We need the top shell of a small uncrewed survey boat, 120 a year. Coordinates run from centreline, transom and keel (x, y, z), in mm.

- Hull: flat bonding flange at z 178. Its inner edge is at y 4 across the stern, at x ±236 aft and ±207 at y 765, and meets at y 1172. It has 4 mm holes for jig pins at (±150, -3) and (0, 1179).
- Wings: seat at z 240, M5 screws at x ±186, y 370, 478, 586. A bonded frame below takes their load.
- Instrument well: 180 round at (0, 498), plate screws at x ±93, y 418 and 578.
- Battery: 140 square, lifted out with its centre anywhere from y 710 to 810.
- Control panel: 176 × 242 at y 228, on a plane falling 3° sternward from z 240 at y 350; needs 144 × 204 open, centred 2 further forward. From the panel's centre, its M5 screws are at (±80, -106), (±80, 111) and (0, -109), and those of its turn-buttons at (±102, 0).
- Satellite antenna inside: 56 across, 18 high, at (0, 57).
- M16 fittings: (±120, 882), (±147, 636). Camera's 12 mm stem: (0, 969). M12 lamps: (±152, 711).
- Carry handle on the stern: M5 at x ±128, ±146, z 205.

Expect sun, salt water and knocks.

One watertight shell 1.2 m long, 120 times a year, suits vacuum forming: one simple tool, and openings routed afterwards. ASA stands up to sun and salt water. The wall is 2.5 mm, since the frame below carries the wings.

Forming sets the shape. The sides lean in by 24 mm over 62 mm of height aft, about 21°, and by 19 mm, about 17°, where they are steepest, near y 540, so the shell leaves its tool, and the main edges have 8 mm radii. A flat flange 13 mm wide runs round the seam for the adhesive. Three 4 mm holes in it take jig pins, which place the deck on the hull.

The aft deck falls 3°, as the panel asks, and so drains. The stern leans 35° and would cut into the antenna's room, so a round boss, up to z 229, stands over it. Its wall leans only 8°, the steepest on the shell, but still more than the 5° or so that a male tool wants. A groove on each side of the boss lets water off.

The hatch opening follows the battery's travel, with 3 mm to spare at each end.

The model, in CadQuery:

```python
"""Deck."""

from itertools import accumulate
from math import cos, degrees, dist, radians, sin, tan

import cadquery as cq

SIDES = (-1, 1)
CLEAR = {3: 3.4, 4: 4.5, 5: 5.5, 6: 6.6}  # clearance holes of metric screws


def both(points):
    """Starboard points with their port twins."""
    return [(side * x, *rest) for x, *rest in points for side in SIDES]


def ring(points):
    """A closed outline from its starboard half."""
    return list(points) + [(-x, *rest) for x, *rest in reversed(points) if x]


def grid(x, y):
    return both([(x, -y), (x, y)])


WALL, EDGE_R = 2.5, 8
SEAM, DECK = 178, 240
FLANGE, FLANGE_CORNER, TRANSOM = 13, 22, 4
SHEER = [(236, -20), (236, 120), (235, 260), (232, 400), (227, 540), (220, 650), (207, 765), (184, 872), (142, 1012), (92, 1102), (45, 1155), (0, 1172)]
DECK_EDGE = [(212, -20), (212, 120), (212, 260), (211, 400), (208, 540), (200, 640), (184, 745), (158, 850), (116, 975), (76, 1050), (38, 1092), (0, 1105)]
STERN_LEAN = 35
FALL_Y, FALL = 350, 3  # the aft deck drains sternward from here
QUARTER_AT, QUARTER_SLOPE, SHOULDER_WAY = (157, 222, 233), 31, (0.55, -0.3, 0.78)
GROOVE_X, GROOVE_END, GROOVE_FLOOR, GROOVE_W, GROOVE_LEAN = 68, 88, 188, 14, 18
HUMP_Y, HUMP_R, HUMP_TOP, HUMP_LEAN = 57, 46, 229, 8
JIG_HOLES, JIG_PIN = [*both([(150, -3)]), (0, 1179)], 4  # in both flanges: the closing jig's pins lead the deck down onto the hull
WING_SCREW_X, WING_SCREW_Y, WING_SCREW_STEP = 186, 478, 108
WING_SCREWS = [(WING_SCREW_X, WING_SCREW_Y + k * WING_SCREW_STEP) for k in (-1, 0, 1)]
HATCH_OPENING = ring([(75, 637), (97, 690), (89, 815), (72, 883)])  # the battery lifts straight out at any trim
WELL_Y = 498
WELL_BORE = 180
WELL_SCREWS = grid(93, 80)
PANEL_Y = 228
PANEL_OPENING, PANEL_OPENING_Y = (144, 204), 2
PANEL_SCREWS, PANEL_KNOB = both([(80, -106), (80, 111)]), (0, -109)
DOG_X = 102
CAMERA_Y = 969
ANTENNAS = both([(120, 882)])
LAMPS, DECK_SOCKETS = both([(152, 711)]), both([(147, 636)])
HANDLE_X = 137
HANDLE_UP = 33
HANDLE_PITCH = 18
SHEER_RING = ring(SHEER)
STATIONS = [0.0, *accumulate(dist(a, b) for a, b in zip(SHEER_RING, SHEER_RING[1:]))]
AFT_DECK = cq.Plane((0, FALL_Y, DECK), (1, 0, 0), (0, -sin(radians(FALL)), cos(radians(FALL))))
PANEL_FACE = cq.Plane(AFT_DECK.toWorldCoords((0, PANEL_Y - FALL_Y, 0)), AFT_DECK.xDir, AFT_DECK.zDir)
STERN_FACE = cq.Plane((0, TRANSOM, SEAM), (1, 0, 0), (0, -cos(radians(STERN_LEAN)), sin(radians(STERN_LEAN))))
QUARTER = cq.Plane(QUARTER_AT, normal=(sin(radians(QUARTER_SLOPE)), 0, cos(radians(QUARTER_SLOPE))))
SHOULDER = cq.Plane(QUARTER_AT, normal=SHOULDER_WAY)
HANDLE_SCREWS = both([(HANDLE_X + k * HANDLE_PITCH / 2, HANDLE_UP) for k in SIDES])
DOGS = both([(DOG_X, 0)])


def level(z):
    return cq.Plane((0, 0, z), (1, 0, 0), (0, 0, 1))


def beyond(plane, inset=0.0):
    """All that lies outside a plane moved inset against its normal."""
    return cq.Workplane(plane).workplane(offset=-inset).rect(3000, 3000).extrude(3000)


def sharp_edges(solid, over=8):
    """The outside corners of a solid that turn by more than so many degrees."""
    found = []
    for edge in solid.Edges():
        faces = edge.ancestors(solid, "Face").Faces()
        if len(faces) == 2:
            middle = edge.positionAt(0.5)
            a, b = (face.normalAt(middle).normalized() for face in faces)
            if degrees(a.getAngle(b)) > over and not solid.isInside(middle + (a - b).normalized() * 0.2):
                found.append(edge)
    return found


def skin(low, high, inset):
    """A ruled body between two starboard lines (each from stern to stem), with its sides moved in by inset."""
    rows = [[cq.Vector(*p) for p in ring(line)] for line in (low, high)]
    last, wires = len(rows[0]) - 1, []
    for row in rows:
        moved = []
        for j, p in enumerate(row):
            along = cq.Vector(0, 0, 0)
            if j < last:
                along = along + (row[j + 1] - p).normalized()
            if j:
                along = along + (p - row[j - 1]).normalized()
            panel = along.cross(rows[1][j] - rows[0][j]).normalized()
            flat = cq.Vector(panel.x, panel.y, 0)
            moved.append(p - flat * (inset / flat.dot(flat)))
        curve = cq.Edge.makeSpline(moved, parameters=STATIONS)
        wires.append(cq.Wire.assembleEdges([curve, cq.Edge.makeLine(moved[-1], moved[0])]))
    return cq.Workplane(obj=cq.Solid.makeLoft(wires, True))


def quarter_cutter(inset):
    """What the two facets of the starboard quarter take away."""
    corner = cq.Vertex.makeVertex(*QUARTER_AT)
    return (
        cq.Workplane("XY", origin=(260, 200, 230))
        .box(260, 600, 200)
        .intersect(beyond(QUARTER, inset))
        .intersect(beyond(SHOULDER, inset))
        .edges()
        .sort(lambda e: e.distance(corner))[0]
        .fillet(30 + inset)
    )


def groove_cutter(inset):
    """The drain groove beside the antenna hump."""
    grow = inset * tan(radians(45 - GROOVE_LEAN / 2))
    width, length, height = GROOVE_W + 2 * grow, 140, 70
    flare = 2 * height * tan(radians(GROOVE_LEAN))
    return (
        cq.Workplane("XY", origin=(GROOVE_X, GROOVE_END + grow - length / 2, GROOVE_FLOOR - inset))
        .rect(width, length)
        .workplane(offset=height)
        .rect(width + flare, length + flare)
        .loft(ruled=True)
        .edges()
        .filter(lambda e: e.Center().z < GROOVE_FLOOR + 50 and e.Center().y > 0)
        .fillet(4 + inset)
    )


def deck_body(inset):
    """The deck's outside (inset 0) or the room under it (inset WALL), from just under the seam up."""
    low = [(x + (x - u) * 0.2, y + (y - v) * 0.2, SEAM - (DECK - SEAM) * 0.2) for (x, y), (u, v) in zip(SHEER, DECK_EDGE)]
    body = skin(low, [(x, y, DECK) for x, y in DECK_EDGE], inset)
    if inset:
        body = body.cut(beyond(level(DECK), inset))
    body = body.cut(beyond(AFT_DECK, inset)).cut(beyond(STERN_FACE, inset))
    for cutter in (quarter_cutter(inset), groove_cutter(inset)):
        body = body.cut(cutter).cut(cutter.mirror("YZ"))
    body = body.solids()
    edges = [e for e in sharp_edges(body.val()) if e.positionAt(0.5).z > low[0][2] + 1]
    return body.newObject(edges).fillet(EDGE_R - inset)


def flange_outline():
    """The edge of the flange on which hull and deck are bonded."""
    sheer = cq.Edge.makeSpline([cq.Vector(*p) for p in SHEER_RING], parameters=STATIONS)
    edge = []
    for k in range(41):
        edge.append(sheer.positionAt(k / 40) + sheer.tangentAt(k / 40).cross(cq.Vector(0, 0, 1)) * FLANGE)
    rim = cq.Edge.makeSpline(edge)

    # roll the corner's circle along the rim until it touches the stern line
    stern = TRANSOM - FLANGE
    near, far = 0.0, 0.1
    for _ in range(40):
        at = (near + far) / 2
        inward = cq.Vector(0, 0, 1).cross(rim.tangentAt(at))
        centre = rim.positionAt(at) + inward * FLANGE_CORNER
        if centre.y < stern + FLANGE_CORNER:
            near = at
        else:
            far = at

    side = rim.trim(rim.paramAt(at), rim.paramAt(1 - at))
    middle = centre + cq.Vector(1, -1, 0).normalized() * FLANGE_CORNER
    starboard, port = cq.Vector(centre.x, stern, 0), cq.Vector(-centre.x, stern, 0)
    outline = cq.Wire.assembleEdges(
        [
            side,
            cq.Edge.makeThreePointArc(side.endPoint(), cq.Vector(-middle.x, middle.y, 0), port),
            cq.Edge.makeLine(port, starboard),
            cq.Edge.makeThreePointArc(starboard, middle, side.startPoint()),
        ]
    )
    return cq.Sketch().face(outline)


def hump(inset):
    """The round boss over the aft satellite antenna."""
    return (
        cq.Workplane("XY", origin=(0, HUMP_Y, SEAM))
        .circle(HUMP_R - inset)
        .extrude(HUMP_TOP - SEAM - inset, taper=HUMP_LEAN)
        .edges(">Z")
        .fillet(6 - inset)
    )


def deck_shape(inset):
    """The formed deck's outside (inset 0) or the tool under it (inset WALL)."""
    return deck_body(inset).union(hump(inset)).intersect(beyond(level(SEAM)))


DECK_HOLES = [
    (level(DECK), both(WING_SCREWS), CLEAR[5]),
    (level(DECK), [(x, WELL_Y + y) for x, y in WELL_SCREWS], CLEAR[5]),
    (level(DECK), [*ANTENNAS, *DECK_SOCKETS, (0, CAMERA_Y)], 16.5),
    (level(DECK), LAMPS, 12.5),
    (PANEL_FACE, [*PANEL_SCREWS, PANEL_KNOB, *DOGS], CLEAR[5]),
    (STERN_FACE, HANDLE_SCREWS, CLEAR[5]),
    (level(SEAM + WALL), JIG_HOLES, JIG_PIN),
]

deck = (
    cq.Workplane(level(SEAM))
    .placeSketch(flange_outline())
    .extrude(WALL)
    .union(deck_shape(0))
    .cut(deck_shape(WALL))
)

hatch_opening = cq.Workplane(level(DECK)).polyline(HATCH_OPENING).close().extrude(-25).edges("|Z").fillet(10)
well_opening = cq.Workplane("XY", origin=(0, WELL_Y, DECK)).circle(WELL_BORE / 2).extrude(-25)
panel_opening = (
    cq.Workplane("XY", origin=(0, PANEL_Y + PANEL_OPENING_Y, DECK))
    .rect(*PANEL_OPENING)
    .extrude(-25)
    .edges("|Z")
    .fillet(8)
)
deck = deck.cut(hatch_opening).cut(well_opening).cut(panel_opening)

for face, places, d in DECK_HOLES:
    deck = deck.cut(cq.Workplane(face).pushPoints(places).circle(d / 2).extrude(WALL + 1, both=True))

result = deck
```
